Design the upright skin of a field vehicle's removable nose cover: both flanks and the front face. 25 a year. Two people lift the cover off for service, so weight counts.

x is from the vehicle's middle, z from the ground. The cover starts at x 977, is 1,180 mm wide, and may reach x 1,400. Its lower edge is at z 660. The top sheet's underside is level at z 966 as far as x 1,158, then falls at 36° to the front; the bend's inner radius is 20 mm. Inside, the chassis floor is 1,175 mm wide and reaches x 1,283, with corners of 178 mm radius.

A radar sits behind the middle of the front face at z 762. Its window is 58 x 42 mm with corners of 6 mm radius, and its four M4 screws are at 39 mm to the sides and 17 mm up and down. An adhesive light strip runs round the front at z 720, and its lead goes inside. Branches and crates knock against the skin.

A lifted cover should be light and must not rust where it gets scratched, so the skin is 2 mm aluminium 5052. It is cut flat by laser with its holes, and rolled at the two corners. One sheet goes from flank to flank, with no seam at the front where it gets knocked.

The front face stands at x 1,385. The corners have a 220 mm outer radius. That needs only plain rolls, the light strip follows it without kinking, and it clears the chassis floor's corners: the gap grows from 0.5 mm at the flanks to 100 mm at the front. The 0.5 mm is little, so after welding the flanks are set at least 1,176 mm apart inside, and the cover slides on past the floor.

The upper edge is cut to the top sheet's underside: level along the flanks, then down the slope, so that the front face ends at about z 801. This edge is the seam for the weld.

The radar's window gets 0.5 mm of room all round, with four 4.5 mm holes. A 6 mm hole at z 720 takes the light's lead.

The model, in CadQuery:

```python
"""Nose skirt. Rolled round the nose; its top edge follows the underside of the nose's top.

x is from the front axle, 1,110 mm ahead of the vehicle's middle; z is from the ground.
"""

import math
import cadquery as cq

AXLE_X = 1110  # half the wheelbase
CLEAR = {3: 3.4, 4: 4.5, 5: 5.5, 6: 6.6, 8: 9, 10: 11, 12: 13.5, 16: 17.5}  # ISO 273, medium
SKIN = 2
HALF_W = 590
COVER_Z, COVER_TOP = 660, 968
SEAM_X, CREASE_X, NOSE_X, NOSE_R, NOSE_SLOPE, CREASE_R = 976, 1158, 1385, 220, 36, 20
LIGHT_Z = 720
RADAR_Z = (762, 860)  # only the first is used here
RADAR_SCREWS = [(y, z) for y in (-39, 39) for z in (-17, 17)]
RADOME = (58, 42)


def drill(points, d):
    """Cutters for holes through the front face, at (y, z)."""
    return cq.Workplane("YZ").pushPoints(points).circle(d / 2).extrude(NOSE_X - AXLE_X + 1)


def nose_slope(below=0):
    """The nose's slope, from its crease: x runs down it, z out of it."""
    a = math.radians(NOSE_SLOPE)
    normal = cq.Vector(math.sin(a), 0, math.cos(a))
    origin = cq.Vector(CREASE_X - AXLE_X, 0, COVER_TOP) - normal * below
    return cq.Plane(origin, cq.Vector(math.cos(a), 0, -math.sin(a)), normal)


def end_outline(start, end):
    """Plan of the nose, measured from the axle."""
    return [(start - AXLE_X, -HALF_W), (end - AXLE_X, -HALF_W), (end - AXLE_X, HALF_W), (start - AXLE_X, HALF_W)]


def radar_window(z, play=0):
    width, height = (size + 2 * play for size in RADOME)
    return (
        cq.Workplane("YZ", origin=(0, 0, z))
        .rect(width, height)
        .extrude(NOSE_X - AXLE_X + 1)
        .edges("|X")
        .fillet(6 + play)
    )


room = (
    cq.Workplane("XY", origin=(0, 0, COVER_Z))
    .polyline(end_outline(SEAM_X + 1, NOSE_X))
    .close()
    .extrude(COVER_TOP - SKIN - COVER_Z)
    .edges("|Z and >X")
    .fillet(NOSE_R)
    .cut(cq.Workplane(nose_slope(SKIN)).rect(2000, 2000).extrude(500))
)
room = room.faces(">Z").edges(">X").fillet(CREASE_R)
outside = room.faces("not <X").filter(lambda f: abs(f.normalAt().z) < 0.01)

skirt = cq.Workplane("XY")
for face in outside.vals():
    wall = cq.Solid.makeSolid(face.thicken(-SKIN).Shells()[0])
    skirt = skirt.union(cq.Workplane(obj=wall))

skirt = skirt.cut(drill([(0, LIGHT_Z)], 6))  # the light's lead

# the radar's screws and window
skirt = skirt.cut(drill([(y, RADAR_Z[0] + v) for y, v in RADAR_SCREWS], CLEAR[4]))
skirt = skirt.cut(radar_window(RADAR_Z[0], 0.5))

result = skirt
```
